- Carries the belt motor of a robot's roll axis inside a cast housing, and lets the belt be tensioned.
- Datum: the roll axis, seen from the front, the tool's side; all positions are (across, up) in mm.
- Motor centre at (65, −16): 60 mm square flange, 8 mm thick, pilot 50 mm, four M5 on a 70 mm circle.
- The housing offers three M5 threads at (48, 25), (80, 25) and (22, −45).
- The plate goes in through an opening from −40 to 107 across and −57 to 37 up, with 26 mm corner radii.
- A pulley with a 55 mm rim sits on the roll axis and must come out without this part being removed.
- Belt pull at peak torque about 82 N, plus pretension. Motor 1.4 kg.
- Closed, dry space. 300 a year.

Everything here lies in one plane, so a flat laser-cut plate does the job. S235 at 6 mm gives the motor's M5 screws 6 mm of thread, and a 14 mm screw through the 8 mm flange ends flush with the plate.

The belt runs from the roll axis to (65, −16), only 14° off level. Three level slots, 5.5 by 8.5 mm, therefore tension it by sliding the whole plate 1.5 mm either way. No separate tensioner is needed.

A 50.3 mm hole takes the motor's pilot. The edge facing the roll axis is cut back to 33 mm from it, so the pulley passes with 5.6 mm to spare, or 4.1 mm with the plate slid fully over. One small arm reaches out below this gap to the third screw. The outline stays 3 mm inside the opening above and below. Zinc plating is enough in a closed housing and keeps paint off the clamped faces.

CAD program (build123d, mm):

```python
"""Roll motor plate, seen from the front: x is across, y is up. The origin lies 150 mm below the roll axis, which is at (0, 150); the motor's flange lies on z = 0."""

import math
from typing import NamedTuple
from build123d import *

ROLL_MOTOR_Y = 65
ROLL_MOTOR_Z = 134
ROLL_PLATE_AT = 34
ROLL_PLATE_T = 6


class Servo(NamedTuple):
    square: float
    length: float
    pilot: float
    pilot_h: float
    pcd: float
    screw: int
    flange_t: float
    shaft: float
    shaft_l: float
    key: int  # the width of its parallel key
    plug_h: float
    tap: int  # the thread in the shaft's end


SERVO_60 = Servo(60, 112, 50, 3, 70, 5, 8, 14, 30, 5, 10, 5)
MILL_POINT, JIG_POINT = 140, 118  # degrees at the points of the drills
PITCH = {3: 0.5, 4: 0.7, 5: 0.8, 6: 1, 8: 1.25, 10: 1.5, 12: 1.75, 16: 2, 20: 2.5, 25: 1.5, 40: 1.5}
CLEAR = {3: 3.4, 4: 4.5, 5: 5.5, 6: 6.6, 8: 9, 10: 11, 12: 13.5, 16: 18}
X, Y, Z = Vector(1, 0, 0), Vector(0, 1, 0), Vector(0, 0, 1)


def facing(origin, z, x=None):
    """The place at origin whose z points that way."""
    return Plane(origin, x or (Y if abs(z.X) > 0.9 else X), z).location


def at(place, *point):
    return (place * Pos(*point)).position


def corners(*points):
    """The corner circles (x, y, r) of a polygon (x, y, radius) that runs anticlockwise; r is negative at an inside corner."""
    circles = []
    for a, b, c in zip(points[-1:] + points, points, points[1:] + points[:1]):
        back, on = (Vector(*a[:2]) - Vector(*b[:2])).normalized(), (Vector(*c[:2]) - Vector(*b[:2])).normalized()
        centre = Vector(*b[:2]) + (back + on).normalized() * (b[2] / math.sin(math.radians(back.get_angle(on)) / 2))
        circles.append((centre.X, centre.Y, math.copysign(b[2], on.cross(back).Z)))
    return circles


def tangents(circles, inset=0):
    """The straight runs (start, end) of a band laid round the circles."""
    runs = []
    for (x0, y0, r0), (x1, y1, r1) in zip(circles, circles[1:] + circles[:1]):
        a = math.atan2(y1 - y0, x1 - x0) - math.acos((r0 - r1) / math.hypot(x1 - x0, y1 - y0))
        runs.append([(x + (r - inset) * math.cos(a), y + (r - inset) * math.sin(a)) for x, y, r in ((x0, y0, r0), (x1, y1, r1))])
    return runs


def outline(circles, inset=0):
    """A closed wire of lines and arcs round the circles."""
    if len(circles) == 1:
        return Wire.make_circle(circles[0][2] - inset, Plane((*circles[0][:2], 0)))
    runs, edges = tangents(circles, inset), []
    for (start, end), (following, _) in zip(runs, runs[1:] + runs[:1]):
        edges.append(Edge.make_line(start, end))
        if math.dist(end, following) > 1e-6:
            edges.append(Edge.make_tangent_arc(end, Vector(end) - Vector(start), following))
    return Wire(edges)


def turned(*steps):
    """A round solid about z through (diameter, z) points; it is closed along the axis unless the first point comes again."""
    points = [(d / 2, 0, z) for d, z in steps]
    points = points[:-1] if points[0] == points[-1] else [(0, 0, steps[0][1]), *points, (0, 0, steps[-1][1])]
    points = [p for p, q in zip(points, points[1:] + points[:1]) if math.dist(p, q) > 1e-6]
    return Solid.revolve(Face(Wire.make_polygon(points)), 360, Axis.Z)


class Holes(NamedTuple):
    """Drilled, tapped or reamed holes; sink is the (diameter, height) of a counterbore or spot face above each mouth, and lead the chamfer on it."""
    name: str
    mouths: list
    out: Vector
    d: float
    depth: float
    kind: str = "drill"
    through: bool = True
    sink: tuple = None
    jig: bool = False
    lead: float = 0

    @property
    def drill(self):
        return {"tap": round(self.d - PITCH.get(self.d, 0) + 0.01, 1), "ream": self.d - 0.2}.get(self.kind, self.d)

    @property
    def drilled(self):
        return self.depth + (0 if self.through else {"tap": 2 * PITCH.get(self.d, 0), "ream": 0 if self.jig else 1}.get(self.kind, 0))

    def solids(self):
        cone = self.drill / 2 / math.tan(math.radians((JIG_POINT if self.jig else MILL_POINT) / 2))
        point = [] if self.through else [(0, -self.drilled - cone), (self.drill, -self.drilled), (self.drill, -self.depth)]
        top = [(self.sink[0], 0), (self.sink[0], self.sink[1])] if self.sink else []
        hole = turned(*point, (self.d, -self.depth), (self.d, -self.lead), (self.d + 2 * self.lead, 0), *top)
        return [facing(mouth, self.out) * hole for mouth in self.mouths]


def machine(*features):
    """Takes the features out of the part that is being built."""
    if features:
        add([solid for feature in features for solid in feature.solids()], mode=Mode.SUBTRACT)


def ring(place, pcd, count, z=0, start=None):
    """Points on a bolt circle about the z of a place."""
    first = 180 / count if start is None else start
    return [at(place * Rot(0, 0, first + 360 * k / count), pcd / 2, 0, z) for k in range(count)]


def tapped(name, mouths, out, d, depth, **more):
    return Holes(name, mouths, out, d, depth, "tap", **{"through": False, **more})


def pierced(circles, *holes):
    """A flat outline less holes (x, y, diameter) and windows."""
    return Face(outline(circles), [outline(h if isinstance(h, list) else [(h[0], h[1], h[2] / 2)]) for h in holes])


def slot(x0, y0, x1, y1, width):
    return [(x0, y0, width / 2), (x1, y1, width / 2)]


ROLL_PLATE_SCREWS = [(ROLL_PLATE_AT, y, z) for y, z in ((48, 175), (80, 175), (22, 105))]


def motor_taps(motor, centre, thickness, count):
    return tapped("motor screws", ring(Pos(*centre, 0), motor.pcd, count, thickness, 45), Z, motor.screw, thickness, through=True)


ROLL_PLATE_TAPS = motor_taps(SERVO_60, (ROLL_MOTOR_Y, ROLL_MOTOR_Z), ROLL_PLATE_T, 4)


def roll_plate_blank():  # the slots set the belt's tension
    edge = corners((13, 96, 7), (94, 96, 14), (99, 112, 10), (99, 168, 10), (88, 184, 6), (38, 184, 6), (33, 160, 10), (33, 122, 8), (13, 114, 6))
    return pierced(edge, (ROLL_MOTOR_Y, ROLL_MOTOR_Z, SERVO_60.pilot + 0.3), *[slot(y - 1.5, z, y + 1.5, z, CLEAR[5]) for _, y, z in ROLL_PLATE_SCREWS])


with BuildPart() as plate:
    extrude(roll_plate_blank(), ROLL_PLATE_T)
    machine(ROLL_PLATE_TAPS)

result = plate.part
```
